An upright level tube on a sprayer's right side needs marks to read it by, and something sturdier than itself to take the knocks. Measured from the robot's middle and the floor, the tube is 15 mm thick, 287 mm out, between elbows centred at 432 and 732 mm up that reach 297 mm out and 10 mm behind the tube's axis. Tank and tube may shift a little, so leave a few millimetres all round. Fixing points lie 33 mm behind the tube's axis: M5 at 412 and 436 up on a wall 246 mm out, and at 698 up on one 243.8 mm out. The tank measures 448 × 362 mm inside, and its floor lies 375 mm up. Plants and people brush past; allow 100 N at the outer edge. Spray liquid wets it daily. Sixty a year.

Marks that get wiped and sprayed every day shouldn't be printed, so I engrave them in 304 stainless. Five litres in 448 × 362 mm is a rise of 31 mm, which gives nine lines between the elbows, long and short in turn. The lowest, 463 mm up, is 88 mm above the tank's floor and stands for about 14 L, not 5, so anyone who counted bare lines in fives would be 9 L out. So 14, 19 and on up to 54 are engraved just above them, where the tube doesn't hide them, 5 mm high.

The strip is 3 mm thick, 33 wide and 350 high, from 402 to 752 mm up, so it covers both elbows. It stands behind the tube, 5 mm clear of the elbows, and reaches 312 mm out, 15 mm beyond them, so a shoulder that comes from the side or from behind meets steel first. One that comes from ahead, as the robot drives forward, wouldn't: less than 297 mm out it would strike the elbows or the tube. So a second 3 mm strip stands ahead of them, 5 mm clear of the elbows. It runs from 256 to 312 mm out, which leaves 10 mm to the lower wall, and from 417 to 752 mm up, so that fingers still reach the bleed tap under the lower elbow. A push of 100 N in its middle bends it by 3 mm, of the 7.5 there to the tube.

Two 8 mm stainless pins, 30 mm long, are welded between the strips, further out than the elbows. The whole then slides over the fitted gauge from the side, and the walls need no more holes. The welds are pickled, or the spray would soon rust them. The lines are read from beside the robot, at a slant between the two strips.

Two tabs run in from the rear strip to the walls and are folded back into feet, the lower with two holes and the upper with one. The upper tab is only 28 mm high. A push of 100 N at the strip's top end, 50 mm above the upper screw, loads it with 118 N. At a lever of 62 mm it then sees about 175 MPa, under the 210 at which 304 yields. A push from the side on the front strip's edge has a lever of 39 mm, and gives 110 MPa. The rear strip's corners are cut off by 4 mm, and the front one's are rounded to 4. People brush past both, and square edges would scrape them, so the front strip's edges all round, and the rear one's at its outer side and both ends, are rounded to 1 mm.

CAD program (build123d, mm):

```python
"""Gauge scale. Stands behind the gauge's tube and guards it, with a foot on the tray's wall and one on the hood's; a second strip guards the tube from ahead.
x = 0 is the robot's middle, with its right side at -x, and z = 0 is the floor. The tube's axis stands at y = 100, and +y points to the rear."""

import math
from build123d import *

STOUT = 3
CLEAR = {3: 3.4, 4: 4.5, 5: 5.5, 6: 6.6, 8: 9, 10: 11, 12: 13}  # clearance holes, ISO 273
TRAY_X = 246
TRAY_T = 1.2
TRAY_IN = TRAY_X - TRAY_T
COVER_PLAY = 1  # a side in the tray, for folding and paint
COVER_X = TRAY_IN - COVER_PLAY
GAUGE_X = 287
GAUGE_LOW = 432
GAUGE_TOP = 732
SCALE_X = 312
SCALE_LOW = 402
SCALE_TOP = 752
GAUGE_Y, SCALE_TICK, SCALE_SCREWS, SCALE_STAY_Z = 100, 31, (412, 436), 698  # a tick for each 5 L
SCALE_Y = GAUGE_Y + 15  # the gauge rides on the tank alone, 5 clear of scale, tray and lid
SHIELD_Y, SHIELD_IN, SHIELD_LOW = GAUGE_Y - 15, 256, 417  # the strip ahead of the gauge ends above the bleed tap, which fingers must reach
PIN_D, PIN_IN = 8, 6  # two pins join the strips, so far in from their edges
EDGE_R = 1  # people brush past these edges
FIRST_LITRES = 14  # the lowest line is 88 above the tank's floor
BARS = {"a": (0, 5, 3, 5), "b": (3, 2.5, 3, 5), "c": (3, 0, 3, 2.5), "d": (0, 0, 3, 0), "e": (0, 0, 0, 2.5), "f": (0, 2.5, 0, 5), "g": (0, 2.5, 3, 2.5)}  # a figure's strokes: from x, z to x, z
FIGURES = {"1": "bc", "2": "abged", "3": "abgcd", "4": "fgbc", "5": "afgcd", "9": "abcdfg"}
X, Y, Z = Vector(1, 0, 0), Vector(0, 1, 0), Vector(0, 0, 1)
CUT = Mode.SUBTRACT


def block(x0, x1, y0, y1, z0, z1, mode=Mode.ADD):
    with Locations(((x0 + x1) / 2, (y0 + y1) / 2, (z0 + z1) / 2)):
        Box(abs(x1 - x0), abs(y1 - y0), abs(z1 - z0), mode=mode)


def holes(d, spots, way=Z, reach=5):
    """Holes along way, reaching as far to either side of each spot."""
    with Locations(*[Plane(spot, z_dir=way) for spot in spots]):
        Cylinder(d / 2, 2 * reach, mode=CUT)


def mirrored(half):
    return [*half, *[(-x, y) for x, y in reversed(half)]]


def setback(t, angle=90, r=None):
    """From the outside corner of a bend to where its flat begins."""
    return ((r or t) + t) * math.tan(math.radians(abs(angle)) / 2)


def flat(plane, corners, t):
    extrude(plane * Face(Wire.make_polygon(corners)), t, dir=plane.z_dir)


def flange(plane, a, b, angle, t, length, tip=None, r=None):
    """Bends a flange off the edge a-b of the flat on plane; it goes off to the left of that edge, and up if the angle is positive.
    Its flat is length long and tip wide at the end. Gives the flat's plane, with the origin in the middle of its root."""
    a, b, up, r = plane.from_local_coords(a), plane.from_local_coords(b), plane.z_dir, r or t
    along, root = (b - a).normalized(), (b - a).length
    hinge = Axis(a + up * (t + r if angle > 0 else -r), along if angle > 0 else -along)
    revolve(Face(Wire.make_polygon([a, b, b + up * t, a + up * t])), hinge, abs(angle))
    turn = lambda v: v.rotate(Axis((0, 0, 0), hinge.direction), abs(angle))
    leaf = Plane(hinge.position + turn((a + b) / 2 - hinge.position), along, turn(up))
    flat(leaf, mirrored([(root / 2, 0), ((tip or root) / 2, length)]), t)
    return leaf


SCALE_FOOT_Y = SCALE_Y + 18


def scale_ticks():
    return [(2 - SCALE_X, (16 if k % 2 else 10) - SCALE_X, z) for k, z in enumerate(range(GAUGE_LOW + SCALE_TICK, GAUGE_TOP, SCALE_TICK))]


t, edge, corner = STOUT, 8 - GAUGE_X, 4
feet = ((-TRAY_X - setback(t), SCALE_LOW, SCALE_SCREWS[1] + 10), (-COVER_X - setback(t), SCALE_STAY_Z - 14, SCALE_STAY_Z + 14))
(root, foot_low, foot_top), (stay, stay_low, stay_top) = feet
with BuildPart() as shield:
    block(-SCALE_X, -SHIELD_IN, SHIELD_Y - t, SHIELD_Y, SHIELD_LOW, SCALE_TOP)
    fillet(shield.edges().filter_by(Axis.Y), corner)
    fillet(shield.edges().group_by(Axis.Y)[0] + shield.edges().group_by(Axis.Y)[-1], EDGE_R)
with BuildPart() as scale:
    face = Plane((0, SCALE_Y + t, 0), X, -Y)
    flat(face, [(-SCALE_X, foot_low + corner), (corner - SCALE_X, foot_low), (root, foot_low), (root, foot_top), (edge, foot_top), (edge, stay_low), (stay, stay_low), (stay, stay_top), (edge, stay_top),
                (edge, SCALE_TOP - corner), (edge - corner, SCALE_TOP), (corner - SCALE_X, SCALE_TOP), (-SCALE_X, SCALE_TOP - corner)], t)
    fillet([e for e in scale.edges() if e.center().X < edge - 0.5 and abs(e.center().Y - SCALE_Y - t / 2) > 1], EDGE_R)  # outer side and both ends
    for x, low, top in feet:
        flange(face, (x, top), (x, low), -90, t, 22)
    with Locations(*[Plane((PIN_IN - SCALE_X, GAUGE_Y, z), z_dir=Y) for z in (SHIELD_LOW + PIN_IN, SCALE_TOP - PIN_IN)]):
        Cylinder(PIN_D / 2, SCALE_Y - SHIELD_Y)  # welded to both strips, and pickled
    add(shield.part)
    holes(CLEAR[5], [(-TRAY_X, SCALE_FOOT_Y, z) for z in (*SCALE_SCREWS, SCALE_STAY_Z)], X)
    for k, (a, b, z) in enumerate(scale_ticks()):
        block(a, b, SCALE_Y, SCALE_Y + 0.3, z - 0.15, z + 0.15, CUT)
        for n, figure in enumerate(str(FIRST_LITRES + 5 * k)):
            left, foot = a + 4.5 * n, z + 2
            for x0, z0, x1, z1 in [BARS[bar] for bar in FIGURES[figure]]:
                block(left + x0 - 0.15, left + x1 + 0.15, SCALE_Y, SCALE_Y + 0.3, foot + z0 - 0.15, foot + z1 + 0.15, CUT)

result = scale.part
```
